- Two of these hang each of a sack gripper's two jaws on its shaft. 120 a year.
- Datum: shaft axis; x outward, z up with the jaw shut.
- Shaft: 24.9 diameter, with a vertical 6 mm cross hole for a spring pin 40 long, up to 6.7 when free. The pin must come out again on the bench.
- Jaw plate: inner face at x 32, one M8 screw at z −60.
- Air cylinder: acts on one arm of the four, at x −25, z −43.3, through a fork 16 wide, a 16 mm pin and a bush of 18 outside. It pulls 1,680 N along x.
- Along the shaft: 18.7 between a bearing's flange and the shaft's end.
- Sack: 123 N per arm, up to 142 inward of the jaw's face.

The cylinder's pull makes 1,680 N × 43.3 mm = 73 N m. Passed on through the cross pin, that is 2.9 kN on each side of the shaft, so I choose S355. At 15 thick the arm fits the 16 mm fork with 0.5 each side. The outline is laser cut; bores and cross holes are machined.

Only one arm in four meets a cylinder, but all have the 18 mm eye. One drawing then serves all four.

The jaw lies on a pad that reaches from z −25 to −84. The sack's 17 N m pries the screw over 35 mm, which is 0.5 kN and easy for M8 in an 18 mm deep thread.

The pin goes in from the top. Below the shaft's boss its hole opens to 7 mm and runs out through the heel. A punch can drive the pin down and out, even as it springs open to 6.7.

The part in build123d (millimetres):

```python
"""Swing arm. It is drawn flat: here y points up, and z runs along the shaft from one face of the arm."""

import math
from build123d import *

PIVOT_D = 25
JAW_OPEN = 60
SWING_T = 15
SWING_R = 23
LEVER = 50
EYE_D = 18  # H7 seat of a wrapped bush to ISO 3547, for the pin of the air cylinder's fork
SPRING_PIN_D = 6
PIN_WAY_D = 7  # a swing arm's pin is punched out through it
LEVER_PIN = (-LEVER * math.sin(math.radians(JAW_OPEN / 2)), -LEVER * math.cos(math.radians(JAW_OPEN / 2)))
JAW_T = 8
JAW_OUT = 40
JAW_SCREW_Z = -60
ON = (Align.CENTER, Align.CENTER, Align.MIN)
X, Y, Z = Vector(1, 0, 0), Vector(0, 1, 0), Vector(0, 0, 1)


def holes(diameter, spots):
    """Round holes in the open sketch."""
    with Locations(*spots):
        Circle(diameter / 2, mode=Mode.SUBTRACT)


def outline(*corners, mode=Mode.ADD):
    """A polygon in the open sketch."""
    turn = sum(a[0] * b[1] - a[1] * b[0] for a, b in zip(corners, corners[1:] + corners[:1]))
    Polygon(*(corners if turn > 0 else corners[::-1]), align=None, mode=mode)


def pegs(diameter, length, starts, way=Z, mode=Mode.ADD):
    """Cylinders in the open part, from their starts along a direction."""
    with Locations(*[Plane(start, z_dir=way).location for start in starts]):
        Cylinder(diameter / 2, length, align=ON, mode=mode)


def bores(diameter, depth, starts, way=Z):
    pegs(diameter, depth, starts, way, Mode.SUBTRACT)


pad, heel = JAW_OUT - JAW_T, JAW_SCREW_Z - 24
with BuildPart() as arm:
    with BuildSketch():
        Circle(SWING_R)
        with Locations(LEVER_PIN):
            Circle(16)
        outline((-20, 0), (LEVER_PIN[0] - 10, LEVER_PIN[1]), (LEVER_PIN[0], LEVER_PIN[1] - 14), (-PIN_WAY_D, heel), (pad, heel), (pad, -25), (20, 0))
        holes(PIVOT_D, [(0, 0)])
        holes(EYE_D, [LEVER_PIN])
    extrude(amount=SWING_T)
    bores(SPRING_PIN_D, 2 * SWING_R, [(0, SWING_R, SWING_T / 2)], -Y)  # for the cross pin, which a punch drives out
    bores(PIN_WAY_D, -SWING_R - heel, [(0, heel, SWING_T / 2)], Y)
    bores(8, 18, [(pad, JAW_SCREW_Z, SWING_T / 2)], -X)

result = arm.part
```
